- Round trim that closes the ear of a toy robot's helmet. It should read as a bright metal accent.
- The helmet is two halves that close on the cap from front and back, through the middle of its bore.
- Datum: the ear's outer face. Bore 21.2 across; a groove 23 across lies 2.1 to 3.6 deep; behind it the bore is 19.4 across and open.
- Children pick at it: it must hold against a 90 N pull, with nothing that comes loose in a fall of 850 mm.
- 60,000 a year, two to a robot.

The two halves already close round the bore, so the cap needs no fastener. I give it a flange 22.8 mm across and 1.4 mm thick that they shut into the groove. A 90 N pull shears a ring 21 mm across and 1.4 mm thick: 90 / 92 = 1 MPa.

ABS is the choice because it takes bright plating well, and the cap is injection moulded in a polished cavity. The groove leaves 0.1 mm of room for the plating.

The face is a shallow dome that stands 1.3 mm proud at its middle and 0.3 mm at its edge, so there is little for a fingernail to catch. It is hollow behind, 1.6 mm thick at the crown and about 1.5 mm at the side, to avoid sink marks that plating would show up. One side of the flange is cut flat at 10.9 mm from the centre, which leaves room for the gate mark inside the groove.

CAD program (CadQuery, mm):

```python
"""Ear cap, drawn about its own axis.

z points out of the ear; z = 0 is the back of the flange, 3.5 under the ear's outer face. EAR_X, CAP_X and CAP_FLANGE
count from the robot's middle.
"""

import math

import cadquery as cq

THIN = 1.6  # wall at the crown
EAR_X = 52.3
CAP_R = 10.5
CAP_X = 53.6
CAP_FLANGE_R, CAP_FLANGE, CAP_FLAT = 11.4, (48.8, 50.2), 10.9  # the flat is room for the gate mark


def dome_mid(r, edge, crown):
    """A point halfway out on the arc that is level at (0, crown) and ends at (r, edge)."""
    h = crown - edge
    radius = (r**2 + h**2) / (2 * h)
    return r / 2, crown - radius + math.sqrt(radius**2 - (r / 2) ** 2)


inner, outer = (x - CAP_FLANGE[0] for x in CAP_FLANGE)
rim, top = EAR_X - CAP_FLANGE[0] + 0.3, CAP_X - CAP_FLANGE[0]
cap = (
    cq.Workplane("XZ")
    .moveTo(0, top - THIN)
    .threePointArc(dome_mid(CAP_R - 1.5, rim - 1.3, top - THIN), (CAP_R - 1.5, rim - 1.3))
    .lineTo(CAP_R - 1.4, inner)
    .lineTo(CAP_FLANGE_R, inner)
    .lineTo(CAP_FLANGE_R, outer)
    .lineTo(CAP_R, outer + 0.07)
    .lineTo(CAP_R - 0.05, rim)
    .threePointArc(dome_mid(CAP_R - 0.05, rim, top), (0, top))
    .close()
    .revolve(360, (0, 0), (0, 1))
)
flat = (
    cq.Workplane("XZ", origin=(0, CAP_FLAT, 0))
    .rect(3 * CAP_FLANGE_R, 3 * CAP_FLANGE_R)
    .extrude(-CAP_FLANGE_R)
)

result = cap.cut(flat)
```
